- Covers the voltage test point of a 35 kV cable connector. While fitted it must earth the electrode inside and keep water out.
- Collar it fits, measured from the face at its foot: 32.5 mm across, 12 mm high, conductive and earthed. The last 4 mm taper by 1.75 mm in radius. A groove 0.8 mm deep runs from 2.5 to 7 mm, with ramped sides.
- Electrode: a 9 mm metal stem on the collar's axis, ending 16 mm from the face. Insulating rubber fills the collar round it, flush with the collar's end.
- Crews pull the cap straight off with a 10 mm hook on a long stick. Pull when dry: 50 to 200 N. It is pushed back on the same way.
- Outdoors and in flooded vaults, -40 to +65 C; 30,000 a year.

One piece has to seal, snap and conduct, which suits conductive EPDM. It is injection moulded between two halves that form the eye, then stripped off its core, so the undercut must be shallow.

The bore is 31.5 mm, 1 mm tight on the collar. A ridge 0.8 mm high drops into the groove. Its ramps let it ride out under a steady pull; I estimate 70 to 150 N dry, to be tested.

To earth the electrode, a soft tube 1.5 mm thick with an 8.5 mm bore grips the 9 mm stem from the side. Contact on the stem's end would stop the cap before it snapped home, so the floor stays 2.5 mm clear of it. The tube starts 1 mm beyond the collar's end for the same reason.

The eye is a flat web 6 mm thick with a 14 mm hole, which takes the 10 mm hook with room to aim. It widens into the crown, so the pull spreads into the skirt.

CAD program (FreeCAD, mm):

```python
"""Test cap."""

import math

import FreeCAD as App
import Part
from FreeCAD import Vector

TEST_CAP_D, TEST_CAP_SKIRT, TEST_CAP_L, TEST_CROWN_R = 36, 16.5, 21, 11
TEST_EYE_AT, TEST_EYE_R, TEST_EYE_HOLE, TEST_EYE_T = 31, 14, 14, 6
COLLAR_L = 12
CATCH_FROM, CATCH_TO, CATCH_DEPTH = 2.5, 7, 0.8
TEST_CAP_BORE, TEST_CAP_FLOOR = 31.5, 18.5  # the floor stays clear of the electrode
WIPER_BORE, WIPER_T = 8.5, 1.5

ORIGIN, AXIS_X = Vector(0, 0, 0), Vector(1, 0, 0)


def section(*corners):
    """A face in the XZ plane; a corner is (x, z), or (x, z, radius) if it is rounded.

    The first corner is always sharp.
    """
    points = [Vector(corner[0], 0, corner[1]) for corner in corners]
    edges = []
    pen = points[0]
    for corner, before, point, after in zip(corners[1:], points, points[1:], points[2:] + points[:1]):
        if len(corner) == 3:
            radius = corner[2]
            back = (before - point).normalize()
            ahead = (after - point).normalize()
            inward = (back + ahead).normalize()
            half = back.getAngle(ahead) / 2
            start = point + back * (radius / math.tan(half))
            middle = point + inward * (radius / math.sin(half) - radius)
            end = point + ahead * (radius / math.tan(half))
            edges.append(Part.LineSegment(pen, start).toShape())
            edges.append(Part.Arc(start, middle, end).toShape())
            pen = end
        else:
            edges.append(Part.LineSegment(pen, point).toShape())
            pen = point
    edges.append(Part.LineSegment(pen, points[0]).toShape())
    return Part.Face(Part.Wire(edges))


def catch(radius):
    """The corners of the groove in the test point's collar, and of the ridge in its cap."""
    floor = radius - CATCH_DEPTH
    return (CATCH_FROM, radius), (CATCH_FROM + 2, floor), (CATCH_TO - 2 * CATCH_DEPTH, floor), (CATCH_TO, radius)


def pulling_eye(root_x, root_r, tip_x, tip_r, hole_x, hole_d, thickness):
    """The flat web by which a stick pulls a cap off."""
    # The flanks run from the root to where they touch the round nose
    nose_x = tip_x - tip_r
    reach = math.hypot(root_x - nose_x, root_r)
    angle = math.atan2(root_r, root_x - nose_x) - math.acos(tip_r / reach)
    x, z = nose_x + tip_r * math.cos(angle), tip_r * math.sin(angle)

    y = -thickness / 2
    nose = Part.Arc(Vector(x, y, z), Vector(tip_x, y, 0), Vector(x, y, -z)).toShape()
    flanks = Part.makePolygon([Vector(x, y, -z), Vector(root_x, y, -root_r), Vector(root_x, y, root_r), Vector(x, y, z)])
    eye = Part.Face(Part.Wire([nose] + flanks.Edges)).extrude(Vector(0, thickness, 0))
    eye = eye.cut(Part.makeCylinder(hole_d / 2, thickness, Vector(hole_x, y, 0), Vector(0, 1, 0)))

    rims = [e for e in eye.Edges
            if abs(abs(e.CenterOfMass.y) - thickness / 2) < 1e-3 and e.CenterOfMass.x > root_x + 1]
    return eye.makeFillet(1.5, rims)


def test_cap_room():
    # A ridge snaps into the collar's groove, and a soft lip wipes the electrode's stem and earths it
    bore, wiper, edge, floor = TEST_CAP_BORE / 2, WIPER_BORE / 2, COLLAR_L + 1, TEST_CAP_FLOOR
    room = section((0, 0), (0, bore + 1), (2, bore), *catch(bore), (TEST_CAP_SKIRT - 1.5, bore, 2), (floor, TEST_CROWN_R - 1, 6),
                   (floor, wiper + WIPER_T, 0.5), (edge, wiper + WIPER_T), (edge, wiper + 0.7), (edge + 1.2, wiper),
                   (floor, wiper, 0.5), (floor, 0))
    return room.revolve(ORIGIN, AXIS_X, 360)


r = TEST_CAP_D / 2
cap = section((0, 0), (0, r, 1), (TEST_CAP_SKIRT, r, 4), (TEST_CAP_L, TEST_CROWN_R, 8), (TEST_CAP_L, 0)).revolve(ORIGIN, AXIS_X, 360)
cap = cap.fuse(pulling_eye(TEST_CAP_SKIRT - 2.5, r - 1, TEST_EYE_AT + TEST_EYE_R, TEST_EYE_R, TEST_EYE_AT, TEST_EYE_HOLE, TEST_EYE_T))
cap = cap.removeSplitter().cut(test_cap_room())

result = cap.removeSplitter()
Part.show(result)
```
